- Side rail of a folding chair. It joins two legs, holds the seat cloth and carries a hinged arm.
- Datum: mid-length, at the level where the cloth leaves the rail, above the seat stick. X along, Y outward, Z up.
- Leg tenons: 15.9 (X) × 29.9 × 24 mm, round-ended, rising outward at 43°. Shoulder centres X ±153.1, Y −31.2, Z −32.2. Legs are 22 × 40 mm.
- Seat: 6.4 mm stick wrapped in 1 mm cloth, centre Z −7.9, slid in endwise. Two layers rise and turn inward.
- Hinge pins: Y 42.6, Z −4. Leaves 60 mm long, centred at X ±128, run 35 mm down and inward at 50° to level, backs 4.1 mm from the pin. Each has 4 mm screws: two 27 mm from the pin, ±21 mm from its middle, 17.5 mm into the rail; one central, 15 mm from the pin, 13.5 mm in.
- Arm runner above: 400 mm long, Y −9.5 to 38.5.
- Loads: seat 555 N down and at least 1.1 kN inward; rear hinge 1.6 kN up.
- 5,000 yearly.

Three directions meet in this section: level for the cloth and runner, square to the legs, and 50° for the hinges. A moulded beech bar gives all three faces in one pass, and a keyhole cutter then routs the seat groove. It is sawn to 400 mm, the runner's length.

The groove is a 9.5 mm bore under a 4 mm mouth. The 8.4 mm wrapped stick slides along it but can't pull out, while two layers of cloth pass. The lips are rounded R1.5 and the inner top edge R8, because the cloth bends over them.

The leg face is nearly 43 mm wide between its rounded edges, enough for the 40 mm legs. Its routed mortises are 16 × 30 mm and 24.5 mm deep, half a millimetre deeper than the tenons, and leave 9.7 mm of wood below the groove. Between groove and hinge face there are 21 mm, so the longer screws stop short of the groove. Their 3 mm pilots are drilled in a jig.

CAD program (CadQuery, mm):

```python
"""Left rail, in the axes of its legs and not those of the brief.

The origin is mid-length on the face that takes the legs, at Y -33.2, Z -30 from the brief's datum.
X runs along the rail, Y up the legs (outward, rising at 43 degrees) and Z across them, up and inward.
"""

from math import cos, radians, sin, tan
import cadquery as cq

PIVOT_Z = 235
SLOPE, SPLAY = 43, 6.5  # of the legs: to the floor, and fore or aft
OUTER_X = 185
LEG_TOP = 280
TENON_T, TENON_W, TENON_L, TENON_Z = 16, 30, 24, -3  # leg into rail
GLUE_ROOM = 0.5
RAIL_L, RAIL_TOP, EASE, END_EASE = 400, 456, 2, 1.5
BEVEL, BEVEL_L = 50, 46  # the face that takes the hinges: its slope, and how far it runs down from their pin
RAIL_OUT, RAIL_IN, RAIL_R = -22, 24, 8  # the face that takes the legs, in its frame, and the edge under the seat
GROOVE_Y, GROOVE_DEEP, GROOVE, MOUTH, LIP_R = 238, 8.5, 9.5, 4, 1.5  # keyhole groove for seat covers with 1/4 inch sticks
POST_Y = 252.5
RUNNER_W = 48
HINGE_X = 128
HINGE_Z = 452
LEAF_T = 2
SCREW_X, SCREW_AT, SHORT_AT = 21, 27, 15  # from the middle, and from the pin
UPPER_HOLES = [(-SCREW_X, -SCREW_AT), (SCREW_X, -SCREW_AT)]
LOWER_HOLES = [*UPPER_HOLES, (0, -SHORT_AT)]
KNUCKLE_BORE = 4.2
RAIL_SCREW = 20
SHORT_SCREW = 16
PILOT = 3
SIN, COS, LEAN = sin(radians(SLOPE)), cos(radians(SLOPE)), tan(radians(SPLAY))
OUTER = cq.Location((0, 0, PIVOT_Z), (1, 0, 0), SLOPE)
UPRIGHT = OUTER.inverse  # the chair's axes, seen from a frame


def frame_y(height, z):
    """How far up a frame a height over the floor lies, at z across the leg."""
    return (height - PIVOT_Z - z * COS) / SIN


KNUCKLE_R = KNUCKLE_BORE / 2 + LEAF_T
HINGE_Y = POST_Y + RUNNER_W / 2 + KNUCKLE_R
LOWER_AT = [
    cq.Location((x, HINGE_Y, HINGE_Z), (1, 0, 0), BEVEL)
    * cq.Location((0, 0, 0), (0, 1, 0), 180)
    * cq.Location((0, 0, -KNUCKLE_R))
    for x in (-HINGE_X, HINGE_X)
]
ON_RAIL = cq.Location((0, -LEG_TOP, 0)) * UPRIGHT  # the chair's axes, seen from a rail
LOWER_SCREWS = list(zip(LOWER_HOLES, (RAIL_SCREW, RAIL_SCREW, SHORT_SCREW)))
RAIL_PILOTS = [
    (ON_RAIL * at * cq.Location((*hole, 0)), length - LEAF_T)
    for at in LOWER_AT
    for hole, length in LOWER_SCREWS
]


def rail_section():
    """Square to the legs where they enter, level under the seat, and bevelled for the hinges."""
    nose = (LOWER_AT[0].toTuple()[0][2] - RAIL_TOP) / sin(radians(BEVEL))
    bevel = [
        (ON_RAIL * LOWER_AT[0] * cq.Location((0, -down, 0))).toTuple()[0][1:]
        for down in (BEVEL_L, nose)
    ]
    edge = (frame_y(RAIL_TOP, RAIL_IN) - LEG_TOP, RAIL_IN)
    return [(0, RAIL_IN), (0, RAIL_OUT), *bevel, edge]


def groove_cutter():
    """A round bore under a mouth with rounded lips, at its place in the rail."""
    length = 2 * RAIL_L
    return (
        cq.Workplane("YZ", origin=(-RAIL_L, 0, 0))
        .circle(GROOVE / 2)
        .extrude(length)
        .moveTo(0, GROOVE_DEEP / 2)
        .rect(MOUTH, GROOVE_DEEP)
        .extrude(length)
        .moveTo(0, GROOVE_DEEP + MOUTH / 2)
        .rect(GROOVE, MOUTH)
        .extrude(length)
        .edges("|X")
        .filter(lambda e: abs(e.Center().y) < MOUTH)
        .fillet(LIP_R)
        .rotate((0, 0, 0), (1, 0, 0), -SLOPE)
        .translate((ON_RAIL * cq.Location((0, GROOVE_Y, RAIL_TOP - GROOVE_DEEP))).toTuple()[0])
    )


leg_x = OUTER_X
section = rail_section()
seat_edge = cq.Vector(0, *section[-1])

bar = (
    cq.Workplane("YZ", origin=(-RAIL_L / 2, 0, 0))
    .polyline(section)
    .close()
    .extrude(RAIL_L)
    .edges("|X")
    .sort(lambda e: (e.Center() - seat_edge).Length)[1:]
    .fillet(EASE)
    .edges(cq.selectors.NearestToPointSelector(seat_edge.toTuple()))
    .fillet(RAIL_R)
    .faces("|X")
    .edges()
    .fillet(END_EASE)
    .cut(groove_cutter())
)

tenon_x = leg_x - LEG_TOP * LEAN
mortises = (
    cq.Workplane("XZ")
    .pushPoints([(-tenon_x, TENON_Z), (tenon_x, TENON_Z)])
    .slot2D(TENON_W, TENON_T, 90)
    .extrude(-TENON_L - GLUE_ROOM)
)
bar = bar.cut(mortises)

for at, depth in RAIL_PILOTS:
    bar = bar.cut(cq.Workplane(cq.Plane(at)).circle(PILOT / 2).extrude(-depth))

result = bar
```
